Therapists lift the right-hand battery of a walking exoskeleton out for charging, and push it back in from above, often without looking. Design its case, without the lid; 100 a year. It holds a 1.06 kg cell pack, 242 mm tall and about 65 x 61 mm across, with the outer rear corner rounded off. The pack's 16 x 8.4 mm plug reaches 8 mm below the case, 122 mm from the machine's midline and 26.6 mm behind the back plate. The dock below has two holes of 8.6 mm, 24 mm deep and countersunk to 12 mm, at 139 and 27.6 mm and at 123 and 10.6 mm from the same datums. The plug's socket, level with the dock's top, is 16.1 x 8.5 mm inside. A rail stands inboard, with its face 97.4 mm from the midline. The handle on the rail's rear begins 50.8 mm behind the back plate and reaches out to 98.9 mm from the midline. Dock and rail top are 248 mm apart, and a lid closes the case level with the rail. It will be knocked and sometimes dropped.

The plug is the weak point: it must neither find its own way in nor take the first knock. Two 8 mm pegs under the floor reach 16 mm down, twice as far as the plug. Their noses taper to 3 mm, so they find the dock's holes from a rough aim and bring the plug to within 0.7 mm before it enters: they have 0.3 mm of play a side in the holes, the pack has 0.2 mm in its case, and the case can twist by 1.5 degrees in the holes, which moves the plug's ends by up to 0.2 mm more. The plug has only 0.05 mm a side in its socket, whose rim is still plain, so as drawn it can catch there. The dock's designer is therefore asked to chamfer the socket's mouth by 1 mm all round, for which its walls, at least 1.75 mm thick, have room; this must be settled before the case is made. The chamfer will then lead the plug in from up to 1.05 mm off, one and a half times what the pegs leave, and the same play lets it centre itself. The model below has only the case.

A drop that lands aslant can snap a peg: 150 N across its tip brings the 8 mm root to 48 MPa, about all that printed PA12 bears. The peg takes the first knock, but little of its force: bending it that far takes up about 0.05 J, and the pack alone brings 10 J from a height of 1 m. The plug can be struck next. After a drop, pegs and plug must be looked at; if a peg is broken, the case must be replaced before the battery is pushed in again, and so must a cracked plug.

The body is an open-topped tube that follows the pack's section, 70 mm wide and 66 mm deep. It clears the rail by 2.6 mm, the handle by 1.1 mm and the back plate by 0.5 mm. The walls are 2.5 mm and the floor is 3 mm, with a 17 x 9.4 mm opening for the plug. The lower edge is rounded by 3.5 mm against knocks.

PA12 is tough and insulates. Printing makes the deep, handed shape with its pegs in one piece, and 100 a year would not repay a mould with so long a core.

CAD program (FreeCAD, mm):

```python
"""Battery case right, as it stands on the machine: x from the midline, negative on the right; y backward; z up, with the dock's top at z = 228."""

import math
import FreeCAD as App
import Part
from FreeCAD import Vector

BACK_Y, BACK_T = 120, 3.42
DECK = BACK_Y + BACK_T  # rear face of the back plate
RAIL_TOP = 476
BATTERY_Z = (228, RAIL_TOP)
BATTERY_WALL = 2.5
BATTERY_PLUG = (-122, 150)
BATTERY_PEGS, PEG_D, PEG_L, PEG_NOSE = [(-139, 151), (-123, 134)], 8, 16, 5


def polar(r, degrees):
    return Vector(r * math.cos(math.radians(degrees)), r * math.sin(math.radians(degrees)), 0)


def heading(a, b):
    """Direction of the tangent from circle a to circle b, each (x, y, r); a negative r is passed clockwise."""
    dx, dy = b[0] - a[0], b[1] - a[1]
    return math.degrees(math.atan2(dy, dx) + math.asin((a[2] - b[2]) / math.hypot(dx, dy)))


def outline(*circles):
    """A face bounded by tangents and arcs, anticlockwise round circles (x, y, r): r > 0 convex, r < 0 concave, 0 a corner."""
    edges = []
    for before, here, after in zip(circles[-1:] + circles[:-1], circles, circles[1:] + circles[:1]):
        arrive, leave, r = heading(before, here), heading(here, after), here[2]
        on = lambda circle, angle: Vector(circle[0], circle[1], 0) + polar(circle[2], angle - 90)
        if r:
            turn = (leave - arrive) % 360 if r > 0 else -((arrive - leave) % 360)
            edges.append(Part.Arc(on(here, arrive), on(here, arrive + turn / 2), on(here, leave)).toShape())
        edges.append(Part.LineSegment(on(here, leave), on(after, leave)).toShape())
    return Part.Face(Part.Wire(edges))


def slab(face, low, high):
    """Extrudes a face between two heights."""
    return face.translated(Vector(0, 0, low)).extrude(Vector(0, 0, high - low))


def inset(circles, by):
    return tuple((x, y, r - by) for x, y, r in circles)


BATTERY_SECTION = ((-165, DECK + 5.5, 5), (-104, DECK + 4.5, 4), (-106, 184, 6), (-128, 170, 20), (-158, 152, 12))


def make_battery_case_right():
    (low, high), (x, y) = BATTERY_Z, BATTERY_PLUG
    case = slab(outline(*BATTERY_SECTION), low, high)
    case = case.makeFillet(3.5, [e for e in case.Edges if abs(e.CenterOfMass.z - low) < 0.01])
    case = case.cut(slab(outline(*inset(BATTERY_SECTION, BATTERY_WALL)), low + 3, high))
    case = case.cut(Part.makeBox(17, 9.4, 3, Vector(x - 8.5, y - 4.7, low)))
    pegs = []
    for px, py in BATTERY_PEGS:  # they lead the plug in and take knocks off it
        pegs.append(Part.makeCylinder(PEG_D / 2, PEG_L - PEG_NOSE, Vector(px, py, low - PEG_L + PEG_NOSE)))
        pegs.append(Part.makeCone((PEG_D - PEG_NOSE) / 2, PEG_D / 2, PEG_NOSE, Vector(px, py, low - PEG_L)))
    return case.multiFuse(pegs).removeSplitter()


result = make_battery_case_right()
Part.show(result)
```
